Design the right-hand side wall of a 1,300 kg skid-steered tractor's welded frame; we build 30 a year. Measure x from midway between the axles (front negative) and z from the ground.

Two wheel drives pass through at x ±540, z 480. Each has a 186 mm motor body and a plug 40 wide that reaches 124 from the axle toward the tractor's near end. A ring of 280 outside and 190 bore is welded outside each opening, and the tap for its eight M14 threads on a 230 circle runs on through the wall.

The belly plates' underside lies at z 322 and rises between x ±268 and ±115 to 539. A 12 mm rear plate ends at x 812. The front plate's face is at x -894 down to z 410, then slants back to x -805 at z 330. Inside, a 5 mm cross web at x ±365 is welded between the two side walls. A cage stands on M8 bolts at z 870, x -850, -290, 110 and 500. A tail cover rests at z 840. M6 screws through the wall hold the deck at z 868, x -690 and -460, the nose plate at x -865, z 640 and 770, and cable cleats at z 755, x -560, -180, 200 and 560. An access hole of 104 at x -45, z 745 is closed by a cap on three M6 threads in the wall, on a 134 circle with one at the top.

Each wheel brings 3.2 kN upright and 2.2 kN sideways at the ground, 250 outside the wall. Provide for a recovery shackle.

The wall is one flat S355 plate, 6 mm thick, laser-cut with nearly all its openings, so the jig only has to locate it. Bending asks little. Half the tractor's weight at mid-wheelbase gives 6.4 kN × 1,080/4 = 1.7 kN m. At the shallowest section, 368 mm deep less a 104 mm access hole above mid-depth and the M6 thread over it, that is 15 MPa. The harder load is each wheel's overhang, which bends the plate sideways with up to 3.2 kN × 0.25 m + 2.2 kN × 0.48 m = 1.9 kN m. The welded ring spreads it into the plate, and the cross web beside each axle takes it from there; 6 mm of plate should not be left to carry it alone.

The drive openings are 194 mm, clear of both the motor body and the ring's bore. A notch 46 wide, reaching 126 from the axle, passes the plug. Round each opening, eight 16 mm holes let the M14 tap through.

The lower edge follows the belly but stands 7 mm below the level plates, which leaves a ledge for an outside fillet weld. The top is at 900 and drops to 840 for the tail cover. A 30 mm hole low at the front takes the shackle.

The model, in build123d:

```python
"""Right frame wall, drawn flat: x is as in the brief, y is the height above ground, and z = 0 is the outside face."""

import math
from typing import NamedTuple
from build123d import *

class Holes(NamedTuple):
    """One row of a hole table. kind: drill, flat (bottom), ream or tap; a tapped hole is threaded to depth and drilled to core."""

    at: list
    way: tuple
    d: float
    depth: float
    kind: str = "drill"
    core: float = 0
    pitch: float = 0


def circle(d, count, start=0, z=0):
    """Points on a bolt circle."""
    angles = [math.radians(start + 360 * k / count) for k in range(count)]
    return [(d / 2 * math.cos(a), d / 2 * math.sin(a), z) for a in angles]


DOWN = (0, 0, -1)
SIDES = (-1, 1)
COARSE = {3: 0.5, 4: 0.7, 6: 1, 8: 1.25, 10: 1.5, 14: 2, 16: 2}
WHEELBASE = 1080
TYRE_R = 480
PILOT_D = 190
MOUNT_PCD = 230
SOCKET_NOTCH = (126, 46)
MOUNT_BOLTS = circle(MOUNT_PCD, 8, 22.5)
FRAME_T = 6
FRAME_TOP = 900
FRAME_BOTTOM = 315
HUMP_Z = 532
FRONT_X, REAR_X, REAR_T, TAIL_Z = -900, 800, 12, 840
WALL_OUTLINE = [(FRONT_X, FRAME_TOP), (FRONT_X, FRAME_BOTTOM), (-260, FRAME_BOTTOM), (-110, HUMP_Z), (110, HUMP_Z), (260, FRAME_BOTTOM), (REAR_X + REAR_T, FRAME_BOTTOM), (REAR_X + REAR_T, TAIL_Z), (600, TAIL_Z), (540, FRAME_TOP)]
TOW_EYE_AT, TOW_EYE_D = (-866, 350), 30  # takes a shackle, to tow or lash the tractor
NOSE_SCREWS = [(-865, z) for z in (640, 770)]
FOOT_BOLTS, DECK_SCREWS = [(x, 870) for x in (-850, -290, 110, 500)], [(x, 868) for x in (-690, -460)]
ACCESS_AT = (-45, 745)
ACCESS_D = 104
ACCESS_PCD = 134
ACCESS_SCREWS = circle(ACCESS_PCD, 3, 90)
POST_AT = (58, 755)
EARTH_AT = (-10, 566)
CLEAT_X = (-560, -180, 200, 560)
CLEAT_SCREW_Z = (700, 755)
SHEET_BEND = 3


def drill(table):
    """Cuts the holes of a table into the part that is being built."""
    for row in table:
        r = row.d / 2
        outline = [(0, -0.5), (r, -0.5), (r, row.depth)]
        if row.core:
            r = (row.d - (row.pitch or COARSE[row.d] if row.kind == "tap" else 0.3)) / 2
            outline += [(r, row.depth), (r, row.core)]
        outline.append((0, outline[-1][1] + (0 if row.kind == "flat" else r * math.tan(math.radians(31)))))
        tool = Solid.revolve(Face(Wire.make_polygon([(x, 0, z) for x, z in outline])), 360, Axis.Z)
        add([Plane(p, z_dir=row.way).location * tool for p in row.at], mode=Mode.SUBTRACT)


def wall_taps(near):
    table = [Holes([(ACCESS_AT[0] + x, ACCESS_AT[1] + z, FRAME_T) for x, z, _ in ACCESS_SCREWS], DOWN, 6, FRAME_T + 2, "tap", FRAME_T + 5)]
    return table + [Holes([(*EARTH_AT, FRAME_T)], DOWN, 10, FRAME_T + 3, "tap", FRAME_T + 6)] * near


near = False

with BuildPart() as part:
    with BuildSketch() as sketch:
        Polygon(*WALL_OUTLINE, align=None)
        fillet(sketch.vertices().filter_by(lambda v: v.X < REAR_X), 20)
        fillet(sketch.vertices().sort_by_distance((REAR_X + REAR_T, TAIL_Z))[0], SHEET_BEND + 1)
        with Locations(*[(s * WHEELBASE / 2, TYRE_R) for s in SIDES]):
            Circle(PILOT_D / 2 + 2, mode=Mode.SUBTRACT)
            with Locations(*MOUNT_BOLTS):
                Circle(8, mode=Mode.SUBTRACT)
        with Locations(*[(s * (WHEELBASE + SOCKET_NOTCH[0]) / 2, TYRE_R) for s in SIDES]):
            RectangleRounded(*SOCKET_NOTCH, 6, mode=Mode.SUBTRACT)
        with Locations(ACCESS_AT):
            Circle(ACCESS_D / 2, mode=Mode.SUBTRACT)
        if near:
            with Locations(POST_AT):
                Circle(5.5, mode=Mode.SUBTRACT)
        for d, places in ((9, FOOT_BOLTS), (TOW_EYE_D, [TOW_EYE_AT]), (6.6, DECK_SCREWS + NOSE_SCREWS), (6.6, [(x, CLEAT_SCREW_Z[not near]) for x in CLEAT_X])):
            with Locations(*places):
                Circle(d / 2, mode=Mode.SUBTRACT)
    extrude(amount=FRAME_T)
    drill(wall_taps(near))

result = part.part
```
